A sensor tube 15 mm across must stay centred where it leaves a robot joint's motor, in a thin ball bearing of 15 x 21 x 4 mm; 4,500 of these supports are needed a year. Take the motor's rear plate as z = 0 and the joint's axis as x = y = 0. The bearing's lower face belongs at z = 15.7. Under it turn a brake 45 mm across and a shaft that ends at z = 14.6; above it a 32 mm encoder ring, hollowed for the top of the bearing, starts at z = 19.4. The plate offers two M3 threads at x = 35.5, y = ±7. Stay short of a wire notch at x = 49 and of the brake's bracket, which begins at y = −23. The bearing only centres the tube and carries no working load.

The support has to reach over a turning brake and pass between shaft and encoder ring, which are 4.8 mm apart. A Z-shaped section does this, and since it is the same across the whole width, I extrude it in 6061 and saw off 28 mm lengths; the bore, two holes and both faces of the arm are machined. The arm can't stay as extruded: its angle is good to about 1°, which is 0.6 mm at the far side of the shaft, and the gap there is only 0.5 mm. So the die gives the arm 1 mm extra on each face, and this is milled off to the heights below, measured from the foot.

The foot is 3.5 mm thick and runs from x = 23.5 to 40. The upright starts at 23.5, 1 mm clear of the brake. The arm's underside is at z = 15.1, 0.5 mm above the shaft, and its top at 18.6, 0.8 mm below the encoder ring.

The bearing's seat is 21.02 mm across and 2.9 mm deep, so the ring is bonded with 0.02 mm of play and isn't squeezed. It stands on a lip 0.6 mm thick with a 19 mm opening, which sets its height. Two 3.4 mm holes take the screws. They let the support shift 0.2 mm each way, so the screws are tightened last, with the tube in the bearing to set it on the axis.

The model, in CadQuery:

```python
"""Large encoder bridge."""

import cadquery as cq

CLEAR = {2: 2.4, 2.5: 2.9, 3: 3.4, 4: 4.5, 5: 5.5, 6: 6.6, 8: 9, 10: 11}
SEAT_PLAY = 0.02
RUN_GAP = 0.5
BRIDGE_LIP = 0.6
BRIDGE_LEDGE = 1


class LargeKit:
    """Sizes that the shoulder and elbow modules share"""
    shaft_end = 14.6
    steady_d = 21
    bridge_w = 28
    foot_r, foot_t, small_m = 40, 3.5, 3
    star_d = 45


def steady_height(k): return k.shaft_end + RUN_GAP + BRIDGE_LIP


def broken(corners):
    """An outline of (r, z) from corners (r, z) and chamfered corners (r, z, chamfer)."""
    points = []
    for before, (r, z, *size), after in zip([corners[-1], *corners], corners, [*corners[1:], corners[0]]):
        here = cq.Vector(r, z)
        points += [(here + (cq.Vector(*p[:2]) - here).normalized() * size[0]).toTuple()[:2] for p in (before, after)] if size else [(r, z)]
    return points


def half_section(corners):
    """The outline that the body is extruded from, and the bore revolved from."""
    return cq.Workplane("XZ").polyline(corners).close()


def guide_r(k): return k.star_d / 2 + RUN_GAP


def upright_r(k): return guide_r(k) + RUN_GAP


def foot_screws(k, width): return [(k.foot_r - 1.5 * k.small_m, side * width / 4) for side in (-1, 1)]


def bridge_section(k):
    low, near, t = k.shaft_end + RUN_GAP, upright_r(k), k.foot_t
    return broken([(near, 0, 0.3), (k.foot_r, 0, 0.3), (k.foot_r, t, 0.3), (near + t, t, 0.4), (near + t, low + t, 1), (-k.bridge_w / 2, low + t, 0.3), (-k.bridge_w / 2, low, 0.3), (near, low, 0.4)])


k = LargeKit

lip, seat, floor, top = k.steady_d / 2 - BRIDGE_LEDGE, (k.steady_d + SEAT_PLAY) / 2, steady_height(k), k.shaft_end + RUN_GAP + k.foot_t
bore = half_section([(0, 0), (lip, 0), (lip, floor), (seat, floor), (seat, top - 0.3), (seat + 0.3, top), (0, top)]).revolve(360, (0, 0), (0, 1))
screws = cq.Workplane("XY").pushPoints(foot_screws(k, k.bridge_w)).circle(CLEAR[k.small_m] / 2).extrude(k.foot_t)

result = half_section(bridge_section(k)).extrude(k.bridge_w / 2, both=True).cut(bore).cut(screws)
```
